Gloved fingers turn this knob to feed a cutting torch, against 0.3 N m. It drives a spindle that rises from a fixed bush with a 19 mm hexagon head. From the bush's outer face the spindle is 7.95 mm round up to 27 mm, then a 5.45 mm square up to 34.5 mm, then an M5 stud. A coil spring of 12.5 mm outside diameter, with a 12 mm washer at each end, surrounds the spindle from 0 to 17 mm. The knob must hold it at that length against 160 N and cover it from spatter. Each carriage has two such knobs, so 2,000 are made a year.

The knob is a spring housing as well as a handle. Its neck starts 1 mm above the bush and has a 13 mm pocket, 16 mm deep, whose floor stops the outer washer at 17 mm. The neck is 15 mm across at the mouth, with a 1 mm wall, and widens to 17 mm toward the rim.

Above the pocket an 8.1 mm bore guides the spindle, and a 5.5 mm square, 8 mm long, takes the torque. The step between them seats on the spindle's shoulder, so the nut cannot squeeze the spring too far. The knob ends 0.5 mm past the square, which lets the nut clamp it.

The 40 mm rim asks for 0.3 / 0.02 = 15 N at the fingers, and six flutes 1.8 mm deep give a glove hold. A groove under the rim saves about 7 g. It is turned from aluminium bar, with the flutes milled and the square broached.

The part in FreeCAD (millimetres):

```python
"""Knob. z = 0 is the mouth of its neck, 1 mm above the bush's outer face; Z points along the spindle toward the stud."""

import FreeCAD as App
import Part
from FreeCAD import Vector

PINION_JOURNAL = 8
PINION_SQUARE = 5.5
PINION_BOSS_H = 15
BUSH_HEAD = 4
DRAG_D = 12.5
DRAG_L = 15
DRAG_WASHER = (8.1, 12, 1)  # hardened and greased, at each end of the spring
KNOB_D, KNOB_RIM, KNOB_L, KNOB_NECK, KNOB_ROOT, KNOB_SQUARE_L, KNOB_GAP = 40, 11, 34, 15, 17, 8, 1
KNOB_FLUTES, KNOB_FLUTE_D, KNOB_FLUTE_DEPTH = 6, 10, 1.8
KNOB_RECESS = (21, 33, 5)  # round the neck, inside the rim
KNOB_AT = PINION_BOSS_H + BUSH_HEAD + KNOB_GAP
DRAG_AT = PINION_BOSS_H + BUSH_HEAD + DRAG_WASHER[2]
KNOB_POCKET = (DRAG_D + 0.5, DRAG_AT + DRAG_L + DRAG_WASHER[2] - KNOB_AT)  # for the spring and its washers


def half_section(*corners):
    """Half of a turned piece about Z, from corners (diameter, z); a third number chamfers that corner."""
    ends = [Vector(c[0] / 2, 0, c[1]) for c in corners]
    points = []
    for i, c in enumerate(corners):
        if len(c) > 2:
            for neighbour in (ends[i - 1], ends[(i + 1) % len(ends)]):
                along = neighbour - ends[i]
                points.append(ends[i] + along * (c[2] / along.Length))
        else:
            points.append(ends[i])
    return Part.Face(Part.makePolygon(points + [points[0]]))


def flutes(d, count, flute_d, depth, length):
    scallop = Part.makeCylinder(flute_d / 2, length, Vector(d / 2 + flute_d / 2 - depth, 0, 0))
    return [scallop.rotated(Vector(0, 0, 0), Vector(0, 0, 1), i * 360 / count) for i in range(count)]


def knob_blank():
    (pocket_d, deep), bore = KNOB_POCKET, PINION_JOURNAL + 0.1
    half = half_section((pocket_d, 0), (KNOB_NECK, 0, 0.3), (KNOB_ROOT, KNOB_L - KNOB_RIM), (KNOB_D, KNOB_L - KNOB_RIM, 1),
                        (KNOB_D, KNOB_L - 2.5), (KNOB_D - 3, KNOB_L - 1.3),
                        (KNOB_NECK, KNOB_L), (0, KNOB_L), (0, KNOB_L - KNOB_SQUARE_L),
                        (bore, KNOB_L - KNOB_SQUARE_L), (bore, deep), (pocket_d, deep))
    return half.revolve(Vector(0, 0, 0), Vector(0, 0, 1), 360)


knob = knob_blank()
knob = knob.cut(flutes(KNOB_D, KNOB_FLUTES, KNOB_FLUTE_D, KNOB_FLUTE_DEPTH, KNOB_L))
knob = knob.cut(Part.makeBox(PINION_SQUARE, PINION_SQUARE, KNOB_L, Vector(-PINION_SQUARE / 2, -PINION_SQUARE / 2, 0)))
inner, outer, deep = KNOB_RECESS
recess_at = Vector(0, 0, KNOB_L - KNOB_RIM)
recess = Part.makeCylinder(outer / 2, deep, recess_at).cut(Part.makeCylinder(inner / 2, deep, recess_at))
knob = knob.cut(recess)

result = knob.removeSplitter()
Part.show(result)
```
